Design the second reduction gear of a small servo, which spins freely on a fixed 0.8 mm steel pin at 2,700 rpm and carries 4.5 mN m when the output jams. With heights from the boss under it, it is driven at 3.975 mm centres by an 11-tooth acetal pinion of module 0.15, shifted out 0.25 module, between 0.02 and 1.02 mm, where that pinion's own wheel begins and overhangs; the reduction there is 3.8:1. On the opposite side, at 4.4 mm, it turns a 33-tooth wheel of module 0.2, shifted in 0.25, lying from 1.02 to 2.22 mm, three times slower than itself. A slower gear on the same pin rests on top, its underside at 2.52 mm, and the case leaves a radius of 3.4 mm round the pin. It runs greased; 500,000 a year.

The low wheel has to slip beneath two others, so height decides the shape. It has 42 teeth and a face of only 0.7 mm, leaving 0.3 mm below the overhanging wheel. Its tips reach 3.25 mm, inside the 3.4 mm clearance.

That thin face is enough: 4.5 mN m at 3.15 mm is 1.4 N, and I estimate about 29 MPa at the roots, within what moist PA6 carries. Plain nylon therefore serves, moulded in one shot with the pinion.

The pinion has 11 teeth of module 0.2, shifted out by 0.25 module against undercut. It runs on up to 2.48 mm, past its mate, because its end face carries the next gear on the pin. The bore is 0.83 mm with chamfered edges. Three gate wells, 0.2 mm deep, keep the gate stubs from standing out of the wheel's flat face.

The part in CadQuery (millimetres):

```python
"""Second gear. Z runs up from its underside, which is drawn 0.02 above the boss."""

from math import acos, cos, degrees, pi, radians, sin, tan
import cadquery as cq

LOBE_CENTRES = 4.4


class Stage:
    def __init__(self, module, pinion, wheel, shift, face, centres, gates):
        self.module = module
        self.pinion = pinion
        self.wheel = wheel
        self.shift = shift  # shift: modules, out on the pinion; the wheel is shifted in to suit the centres
        self.face = face
        self.centres = centres
        self.gates = gates


STAGES = [
    Stage(0.15, 11, 32, 0.25, 0.8, 3.225, 3),
    Stage(0.15, 11, 42, 0.25, 0.7, 3.975, 3),
    Stage(0.2, 11, 33, 0.25, 1.2, LOBE_CENTRES, 3),
    Stage(0.25, 9, 26, 0.3, 2, LOBE_CENTRES, 4),
    Stage(0.3, 8, 21, 0.25, 3, LOBE_CENTRES, 1),
]
PRESSURE_ANGLE = 20
PINION_ADDENDUM, WHEEL_ADDENDUM, ROOT_PLAY = 1, 0.9, 0.2  # modules
BACKLASH = 0.1  # modules, in each mesh
GEAR_GAP = 0.3
END_PLAY = 0.02
RUN_PLAY = 0.03
BORE_EDGE = 0.08
GATE_RING, GATE_WELL, GATE_SUNK = 0.65, 0.8, 0.2  # the gates break off in wells, at this share of the pitch radius
LOWEST_WHEEL_Z = 12.5
STACK_Z = [LOWEST_WHEEL_Z + sum(s.face + GEAR_GAP for s in STAGES[1:k]) for k in range(1, len(STAGES))]
WHEEL_Z = [STACK_Z[1], *STACK_Z]
MAIN_PIN_D = 0.8


def polar(r, angle):
    return r * cos(radians(angle)), r * sin(radians(angle))


def gear_outline(module, teeth, shift, addendum, dedendum, turn):
    """Involute teeth with round roots; one tooth points along turn."""
    pressure = radians(PRESSURE_ANGLE)
    pitch = module * teeth / 2
    base, tip, root = pitch * cos(pressure), pitch + module * (addendum + shift), pitch - module * (dedendum - shift)
    foot = root + 0.25 * module
    start = max(base, foot)
    at_base = (pi / 2 + 2 * shift * tan(pressure) - BACKLASH / 2) / teeth + tan(pressure) - pressure
    step = 360 / teeth

    def flank(r, side, middle):
        roll = acos(min(base / r, 1))
        return polar(r, middle + side * degrees(at_base - tan(roll) + roll))

    halfway = 0.6 * start + 0.4 * tip
    outline = cq.Workplane("XY").moveTo(*flank(start, -1, turn))
    for k in range(teeth):
        middle = turn + k * step
        outline = (
            outline
            .threePointArc(flank(halfway, -1, middle), flank(tip, -1, middle))
            .threePointArc(polar(tip, middle), flank(tip, 1, middle))
            .threePointArc(flank(halfway, 1, middle), flank(start, 1, middle))
            .threePointArc(polar(root, middle + step / 2), flank(start, -1, middle + step))
        )
    return outline.close()


def pinion_outline(stage, facing):
    return gear_outline(stage.module, stage.pinion, stage.shift, PINION_ADDENDUM, WHEEL_ADDENDUM + ROOT_PLAY, facing)


def wheel_outline(stage, facing):
    shift = stage.centres / stage.module - (stage.pinion + stage.wheel) / 2 - stage.shift
    return gear_outline(stage.module, stage.wheel, shift, WHEEL_ADDENDUM, PINION_ADDENDUM + ROOT_PLAY, facing + 180 / stage.wheel)


def gate_places(stage):
    return [polar(GATE_RING * stage.module * stage.wheel / 2, 360 * k / stage.gates) for k in range(stage.gates)]


k = 1
axle = MAIN_PIN_D
long = WHEEL_Z[3] - END_PLAY - WHEEL_Z[1]
driver_at = 0
driven_at = 180

bore = (axle + RUN_PLAY) / 2
gate_wells = cq.Workplane("XY").pushPoints(gate_places(STAGES[k])).circle(GATE_WELL / 2).extrude(GATE_SUNK)

result = (
    wheel_outline(STAGES[k], driver_at)
    .extrude(STAGES[k].face)
    .union(pinion_outline(STAGES[k + 1], driven_at).extrude(long))
    .cut(cq.Workplane("XY").circle(bore).extrude(long))
    .edges("%CIRCLE")
    .filter(lambda edge: edge.Length() > pi * bore)  # the rims of the bore; the arcs of the teeth are shorter
    .chamfer(BORE_EDGE)
    .cut(gate_wells)
)
```
